We need the seat of a small needle valve that lets surplus sample out at 1 bar and then shuts. It sits in water at 0.5 bar, which must not get into the valve or behind the block. The sample may be acid or alkaline. Quantity: 20 a year.

Datum is the needle's axis and the floor of the pocket that holds the block. The pocket is 36.2 x 19.2 mm, corners R4.1, 3.5 mm deep. M2.5 screws come through its floor at ±13 mm, 5.5 mm below the axis. Other tubes pass 15 mm in front of the floor.

When shut, the needle's tip is at 9 mm. Its cone widens from 0.6 to 1.6 mm over 1.5 mm. A 1.6 mm neck follows back to 5.6 mm, then a 2.7 mm nose to 4.3 mm, and from there a 4.9 mm body, its front edge chamfered 0.2 mm, with an O-ring 3.2 x 1 at 2.8 mm. The needle draws back 1 mm to open. A heavy hand may push with 300 N. One 1.6 mm tube arrives from the right and one leaves to the left.

PPSU stands acid and alkali and can be milled and drilled finely, so the whole valve seat is one block, 36 x 19 x 14 mm.

From the back, a 5 mm guide, 4.5 mm deep, takes the needle's O-ring. A 2.8 mm chamber follows to 8.1 mm, where a 1.2 mm hole forms the seat. The cone closes that edge. After 0.2 mm more the needle's shoulder lands on the guide's floor: 300 N on about 10 mm² is 30 MPa, and the fine seat is spared.

Both tubes enter flat-bottomed 6-40 ports. The right one, 10.5 mm from the floor, leads behind the seat; the left one, at 6.5 mm, leads out of the chamber. Their 1 mm ways are straight drillings.

A spigot 2.2 mm high, 1.1 mm smaller all round, carries an O-ring of 1.5 mm cord against the pocket's wall. A 20 degree lead-in eases the ring on.

The part in build123d (millimetres):

```python
"""Waste block. Seat of the needle valve that lets the sample loops' overflow off while they are loaded, and then keeps them from draining."""

import math
from collections import namedtuple
from build123d import *

FORE = (0, 1, 0)
RIGHT = (1, 0, 0)
LEFT = (-1, 0, 0)
ON = (Align.CENTER, Align.CENTER, Align.MIN)
PITCH = {2: 0.4, 2.5: 0.45, 3: 0.5, 4: 0.7, 5: 0.8}
Port = namedtuple("Port", "d pitch core depth tapped entered")  # a tightened nut has entered at least 1.5 pitches less far than the tap
PORT, MICRO_PORT = Port(6.35, 0.907, 5.5, 6.4, 5, 3.5), Port(3.5, 0.635, 2.9, 5.5, 4.5, 3.4)  # 1/4-28 UNF and 6-40 UNF flat-bottom fluid ports
PASSAGE = 1.2
WAY = 1
MOUTH = 0.3  # the chamfer on a hole that a dowel enters or a hand meets
DOWEL_SLOT_L = 4
SEAL_LEAD = 0.9
SEAL_LEAD_ANGLE = 20
SEAL_LEAD_RISE = SEAL_LEAD * math.tan(math.radians(SEAL_LEAD_ANGLE))
Bore = namedtuple("Bore", "kind points way d depth through pitch", defaults=(False, 0))


def drilled(points, way, d, depth, through=False):
    return [Bore("drill", points, way, d, depth, through)]


def flat_bottomed(points, way, d, depth):
    return [Bore("flat", points, way, d, depth)]


def tapped(points, way, m, depth, through=False, pitch=None):
    pitch = pitch or PITCH[m]
    return drilled(points, way, m - pitch, depth + 3 * pitch * (not through), through) + [Bore("tap", points, way, m, depth, through, pitch)]


def ported(points, way, port=PORT):
    return flat_bottomed(points, way, port.core, port.depth) + [Bore("tap", points, way, port.d, port.tapped, False, port.pitch)]


def heading(a, b):
    return (Vector(b) - Vector(a)).normalized()


def passage(a, b, d=WAY):
    """A fine drilling from a point on a floor to the point where it meets another."""
    way = tuple(heading(a, b))
    return drilled([ahead(a, way, -0.15)], way, d, math.dist(a, b) + 0.15)


def ahead(point, way, length):
    return tuple(p + length * w for p, w in zip(point, way))


def moved(points, way, length):
    return [ahead(p, way, length) for p in points]


def both(*points):
    """Each point on the right and on the left."""
    return [(side * x, y, z) for x, y, z in points for side in (1, -1)]


def about(origin, bores):
    """Holes that are laid out on the product, measured from a piece's origin."""
    return [b._replace(points=moved(b.points, origin, -1)) for b in bores]


def oblong(u0, u1, v0, v1, r=0):
    """An outline is a list of corners: two coordinates and a radius."""
    return [(u0, v0, r), (u1, v0, r), (u1, v1, r), (u0, v1, r)]


SEAL_GAP = 1.2
HOUSING_BACK = -19
KNOB_Z = 463
COVER_PLAY = 0.1
COVER_GLAND = 2.2
WASTE_W, WASTE_H, WASTE_R, WASTE_FRONT, WASTE_IN_Y, WASTE_OUT_Y = 36, 19, 4, -5, -8.5, -12.5
NEEDLE_D, NEEDLE_GUIDE, CHAMBER_D, NEEDLE_SEAT_Y = 5, 4.5, 2.8, -10.9  # the needle's shoulder lands on the guide's floor 0.2 after the cone has seated; floor and seat are cut in one set-up
HOUSING_AT = (0, HOUSING_BACK, KNOB_Z)  # the block's origin on the product: the needle's axis on the pocket's floor
WASTE_SCREWS = both((13, HOUSING_BACK, 457.5))
WASTE_IN = (WASTE_W / 2, WASTE_IN_Y, KNOB_Z)
WASTE_OUT = (-WASTE_W / 2, WASTE_OUT_Y, KNOB_Z)


def round_waste_block(grow):
    return oblong(-WASTE_W / 2 - grow, WASTE_W / 2 + grow, -WASTE_H / 2 - grow, WASTE_H / 2 + grow, WASTE_R + grow)


WASTE_OUTLINE = round_waste_block(0)
WASTE_SPIGOT = round_waste_block(COVER_PLAY - SEAL_GAP)
WASTE_HOLES = about(HOUSING_AT, ported([WASTE_IN], LEFT, MICRO_PORT) + ported([WASTE_OUT], RIGHT, MICRO_PORT)
                    + flat_bottomed([HOUSING_AT], FORE, NEEDLE_D, NEEDLE_GUIDE) + [Bore("sink", [HOUSING_AT], FORE, NEEDLE_D + 0.8, 0.4)]
                    + flat_bottomed([HOUSING_AT], FORE, CHAMBER_D, NEEDLE_SEAT_Y - HOUSING_BACK) + drilled([HOUSING_AT], FORE, PASSAGE, WASTE_IN_Y - HOUSING_BACK + 0.3)
                    + tapped(WASTE_SCREWS, FORE, 2.5, 8))
WASTE_FLOORS = ahead(WASTE_IN, LEFT, MICRO_PORT.depth), ahead(WASTE_OUT, RIGHT, MICRO_PORT.depth)
WASTE_WAYS = about(HOUSING_AT, [b for floor in WASTE_FLOORS for b in passage(floor, (0, *floor[1:]))])


def arcs_and_lines(corners):
    """An outline as (start, end) lines and (start, middle, end) arcs."""
    points, bends = [Vector(u, v) for u, v, _ in corners], []
    for k, (p, corner) in enumerate(zip(points, corners)):
        a, b = (points[k - 1] - p).normalized(), (points[(k + 1) % len(points)] - p).normalized()
        r, half = corner[2], math.radians(a.get_angle(b)) / 2
        bends.append((p + a * (r / math.tan(half)), p + (a + b).normalized() * (r / math.sin(half) - r), p + b * (r / math.tan(half))))
    runs = [run for k, bend in enumerate(bends) for run in ((bends[k - 1][2], bend[0]), bend)]
    return [run for run in runs if (run[0] - run[-1]).length > 1e-6]


def pad(corners, plane, amount, mode=Mode.ADD, taper=0):
    with BuildSketch(plane) as sketch:
        with BuildLine():
            for run in arcs_and_lines(corners):
                Line(*run) if len(run) == 2 else ThreePointArc(*run)
        make_face()
    extrude(sketch.sketch, amount=amount, dir=plane.z_dir, taper=taper, mode=mode)


def pad_y(corners, y0, y1, mode=Mode.ADD):
    pad(corners, Plane.XZ.offset(-y1), y1 - y0, mode)


def dowel_slot(b):
    with BuildSketch(Plane(b.points[0], x_dir=RIGHT, z_dir=b.way)) as slot:
        SlotOverall(DOWEL_SLOT_L, b.d)
    with BuildSketch(Plane(b.points[0], x_dir=RIGHT, z_dir=b.way)) as mouth:
        SlotOverall(DOWEL_SLOT_L + 2 * MOUTH, b.d + 2 * MOUTH)
    extrude(slot.sketch, amount=b.depth, mode=Mode.SUBTRACT)
    extrude(mouth.sketch, amount=2 * MOUTH, taper=45, mode=Mode.SUBTRACT)


def holes(bores):
    for b in bores:
        if b.kind == "slot":
            dowel_slot(b)
            continue
        with Locations(*[Plane(p, z_dir=b.way).location for p in b.points]):
            if b.kind == "lead":
                Cone(b.d / 2 + SEAL_LEAD_RISE, b.d / 2, b.depth, align=ON, mode=Mode.SUBTRACT)
                continue
            if b.kind == "sink":
                Cone(b.d / 2, 0, b.d / 2, align=ON, mode=Mode.SUBTRACT) if b.depth >= b.d / 2 else Cone(b.d / 2, b.d / 2 - b.depth - 0.1, b.depth + 0.1, align=ON, mode=Mode.SUBTRACT)
                continue
            Cylinder(b.d / 2, b.depth, align=ON, mode=Mode.SUBTRACT)
            if b.kind == "drill" and not b.through:
                with Locations((0, 0, b.depth)):
                    Cone(b.d / 2, 0, 0.3 * b.d, align=ON, mode=Mode.SUBTRACT)  # the drill's point


with BuildPart() as block:
    pad(WASTE_SPIGOT, Plane.XZ.offset(-SEAL_LEAD), SEAL_LEAD, taper=SEAL_LEAD_ANGLE)  # the O-ring's lead-in
    pad_y(WASTE_SPIGOT, SEAL_LEAD, COVER_GLAND)
    pad_y(WASTE_OUTLINE, COVER_GLAND, WASTE_FRONT - HOUSING_BACK)
    holes(WASTE_HOLES + WASTE_WAYS)

result = block.part
```
